A small FPV drone styled like a fighter carries a swept tail fin on the left flank of its ABS shell. The flank has a slot 7.9 mm long and 2.9 mm wide with rounded ends, which goes right through the wall, 2.4 mm thick there, runs rearward and rises by 8°; around it lies a flat seat 4.4 mm wide. Measured from the centre of the slot's front end, the fin may reach 6 mm forward, 40 mm back, 15 mm up, 5 mm down, 10 mm outward and, where it stands above the shell, 2 mm inward.

When the drone lands on its back, 10 N presses down on the fin, 26 mm behind that point. The fin stays on for the life of the shell, and 20,000 are needed a year.

The landing load tries to turn the fin in its slot: 10 N at 26 mm, less half the 5 mm span, is about 235 N mm. An oblong tongue, 7.7 x 2.7 mm and 2.4 mm deep, resists that turn by its shape, which a round peg would leave to the glue. ABS matches the shell, so one solvent cement bonds both.

The blade is 36 mm long and 1.8 mm thick, and leans inward by 28°. At that lean most of the load, 10 x cos 28° = 8.8 N, acts along its plane, where it's stiff. A rib runs from the root toward the tip for the rest.

It's injection moulded with the tongue along the pull. The edge is a ridge with bevels of 32°, 4° more than the lean, so the leaning blade still has draft. A slot 0.8 mm wide cores the root through the tongue and leaves walls near 0.95 mm in the tongue and 1.6 mm in the root, which limits sink marks.

The sides of the tongue, root and rib have 0.5° of draft, narrowing inward; parallel to the pull, they would drag in the mould. This takes only 0.02 mm off each side of the tongue at its end.

The rib is 1.1 mm wide, about 60% of the blade. At 1.8 mm, as thick as the blade, it would be likely to leave a sink mark on the outer face. It can be this narrow because the blade needs little help. Where the blade leaves the root, 19 mm from the load, its section is about 8 x 1.8 mm. Alone it would see 8.8 x 19 / 19.2 = 9 MPa from the load along its plane and 4.7 x 19 / 4.3 = 21 MPa from the 10 x sin 28° = 4.7 N across it. That is 30 MPa in all, and ABS yields near 40 MPa.

CAD program (build123d, mm):

```python
"""Fin left."""

import functools
from math import cos, radians, sin, tan
from build123d import *

DRAFT = 1
UP = (Align.CENTER, Align.CENTER, Align.MIN)
FIN_AT, FIN_LEAN, FIN_TOE = (12.3, 7.5, 41), 28, 3  # the middle of the boss, on the outer face; like FIN_SEAT in the drone's axes (x left, y rearward, z up), while the finished fin has its origin at the slot's front end
FIN_OUTLINE = [(-3.0, -2.7), (-3.4, 0.8), (2.2, 6.0), (31.1, 11.9), (32.7, 5.5), (15, 0.7), (4.5, -2.3)]
FIN_T, FIN_BOSS_D, FIN_BOSS_H = 1.8, 6, 0.6
FIN_RIDGE, FIN_BEVEL = 1.0, FIN_LEAN + 4  # the edge is a ridge this far under the outer face; its bevels have draft along the tongue
FIN_RIB, FIN_RIB_H, FIN_RIB_W, FIN_RIB_RISE = [(2.5, 0), (26, 5.4)], 2.5, 1.1, 5  # about 60% of the blade's thickness, against sink marks
FIN_SEAT, FIN_SEAT_W = (7.8, 7.5, 40.3), 4
FIN_TONGUE_W = 2.7
FIN_TONGUE_L = 2.4
FIN_TONGUE_SPAN = 5
FIN_TONGUE_RISE = 8
FIN_CORE_W, FIN_CORE_DEPTH = 0.8, 4.4  # the root is cored out through the tongue


def polar(radius, angle, centre=(0, 0)):
    return centre[0] + radius * cos(radians(angle)), centre[1] + radius * sin(radians(angle))


def outline(points, plane=Plane.XY, radius=0):
    """A flat face through the points, its corners rounded."""
    area = sum(a * d - b * c for (a, b), (c, d) in zip(points, [*points[1:], points[0]]))
    face = Face(Wire.make_polygon([(a, b, 0) for a, b in (points if area > 0 else points[::-1])]))
    return plane * (face.fillet_2d(radius, face.vertices()) if radius else face)


def prism(points, plane, start, end, radius=0, taper=0):
    """An outline drawn out along the plane's normal; with a taper it narrows toward the end."""
    with BuildPart() as body:
        extrude(outline(points, plane.offset(start), radius), amount=end - start, taper=taper)
    return body.part


def fin_seat(side=1):
    """On the flank, where a fin's tongue goes in: z points out of the flank, y up."""
    return Plane((side * FIN_SEAT[0], *FIN_SEAT[1:]), x_dir=(0, side, 0), z_dir=(side, 0, 0))


def fin_oblong(width):
    """It runs back from the seat's origin and rises with the fin."""
    with BuildSketch() as oblong:
        with Locations(polar(FIN_TONGUE_SPAN / 2, FIN_TONGUE_RISE)):
            SlotCenterToCenter(FIN_TONGUE_SPAN, width, rotation=FIN_TONGUE_RISE)
    return oblong.sketch


def fin_face():
    """The left fin's outer face, seen from its seat: x runs to the tip."""
    toe, lean = tan(radians(FIN_TOE)), tan(radians(FIN_LEAN))
    return Plane(fin_seat().to_local_coords(Vector(FIN_AT)), x_dir=(1, 0, toe), z_dir=(-toe, lean, 1))


@functools.cache
def make_fin_left():
    face = fin_face()
    root, tip = (face.from_local_coords((*point, 0.7 - FIN_T)) for point in FIN_RIB)
    with BuildPart() as fin:
        ridge = outline(FIN_OUTLINE, face.offset(-FIN_RIDGE), radius=1.2)
        extrude(ridge, amount=FIN_RIDGE, taper=FIN_BEVEL)
        extrude(ridge, amount=FIN_RIDGE - FIN_T, taper=FIN_BEVEL)
        with Locations(face.offset(-FIN_RIDGE)):
            high = FIN_BOSS_H + FIN_RIDGE
            Cone(FIN_BOSS_D / 2, FIN_BOSS_D / 2 - high * tan(radians(FIN_BEVEL)), high, align=UP)
        fillet(fin.faces().filter_by(face).sort_by(Axis(face.origin, face.z_dir))[-1].edges(), 0.5)
        # a rib, the root that sits on the flank, and its tongue; their sides are drafted and narrow inward
        along = Plane(root, x_dir=tip - root, z_dir=(tip - root).cross(Vector(0, 0, 1)))
        with BuildPart():
            long, half = (tip - root).length, FIN_RIB_W / 2
            add(prism([(0, 0), (FIN_RIB_RISE, -FIN_RIB_H), (long, 0)], along, -FIN_RIB_W, FIN_RIB_W))
            strip = [(-1, -half), (long + 1, -half), (long + 1, half), (-1, half)]
            add(prism(strip, Plane(root, x_dir=along.x_dir, z_dir=along.y_dir), 0.1, -FIN_RIB_H - 0.1, taper=DRAFT / 2), mode=Mode.INTERSECT)
        with BuildPart():
            extrude(fin_oblong(FIN_SEAT_W), amount=10, taper=-DRAFT / 2)
            split(bisect_by=face.offset(-FIN_T / 2), keep=Keep.BOTTOM)
        tongue_end = FIN_TONGUE_W - 2 * FIN_TONGUE_L * tan(radians(DRAFT / 2))
        extrude(Plane.XY.offset(-FIN_TONGUE_L) * fin_oblong(tongue_end), amount=FIN_TONGUE_L, taper=-DRAFT / 2)
        chamfer(fin.edges().group_by(Axis.Z)[0], 0.2)
        extrude(Plane.XY.offset(-FIN_TONGUE_L) * fin_oblong(FIN_CORE_W), amount=FIN_CORE_DEPTH, taper=DRAFT / 2, mode=Mode.SUBTRACT)
    return fin.part


result = make_fin_left()
```
